This part ends the turn of a robot's vertical axis, yet lets the robot turn 180° each way: a lug 20 mm wide, whose end runs at 222 mm radius, pushes it aside and squeezes it against one of two 48 mm round dampers. It swings on a fixed upright 16 mm pin at 252 mm radius, with 25.5 mm of height under the pin's head, and the dampers' centres lie 7 mm inward of the pin and 46 mm to either side. A round skirt of 190 mm radius turns just inside, the drive's peak torque is 4,900 N m, nothing returns the part to the middle, the place is oily, and 1,500 are needed a year.

The lug strikes this part and, at 38° of swing, presses square to its arm, 34 mm from the pivot. That push passes 252 × cos 38° − 34 = 165 mm from the robot's axis, so it is 4,900 / 0.165 = 30 kN, and the part is laser-cut from 25 mm wear plate of 450 HB. The pivot hole is reamed to 16 mm. A thickness of 25 mm leaves 0.5 mm of play under the pin's head, but rolled plate may be 1 mm over its size, and the head would then clamp the part. Where the plate is over 25.2 mm, one face must be ground down to 25 mm.

The arm is 16 mm wide and ends in a round nose 59 mm from the pivot, 3 mm short of the skirt. At 38° of swing it lies against a damper. The lug presses it nearly opposite that damper, so the plate is squeezed more than bent.

With no spring, the part may be left lying to one side. Even at 38° the nose reaches in to 206 mm radius, 16 mm inside the lug's path, and its round end lets the lug's flank throw it back. The eye is 34 mm across, which leaves 9 mm round the pin and clears the lug by 13 mm.

The part in OpenSCAD (millimetres):

```openscad
// Stop toggle. The origin lies on the pivot pin's axis, at the underside; the arm points along +X, which in mid-swing is toward the robot's axis.

$fn = 96;

TOGGLE_LENGTH = 51;
TOGGLE_WIDTH = 16;
TOGGLE_EYE = 34;
TOGGLE_THICK = 25;
TOGGLE_BLEND = 5;
PIVOT_SHOULDER = 16;
eps = 0.1;

module toggle_outline() {
    offset(r = -TOGGLE_BLEND) offset(delta = TOGGLE_BLEND) {
        circle(d = TOGGLE_EYE);
        hull() {
            circle(d = TOGGLE_WIDTH);
            translate([TOGGLE_LENGTH, 0]) circle(d = TOGGLE_WIDTH);
        }
    }
}

difference() {
    linear_extrude(TOGGLE_THICK) toggle_outline();

    // pivot hole
    translate([0, 0, -eps]) cylinder(d = PIVOT_SHOULDER, h = TOGGLE_THICK + 2 * eps);
}
```
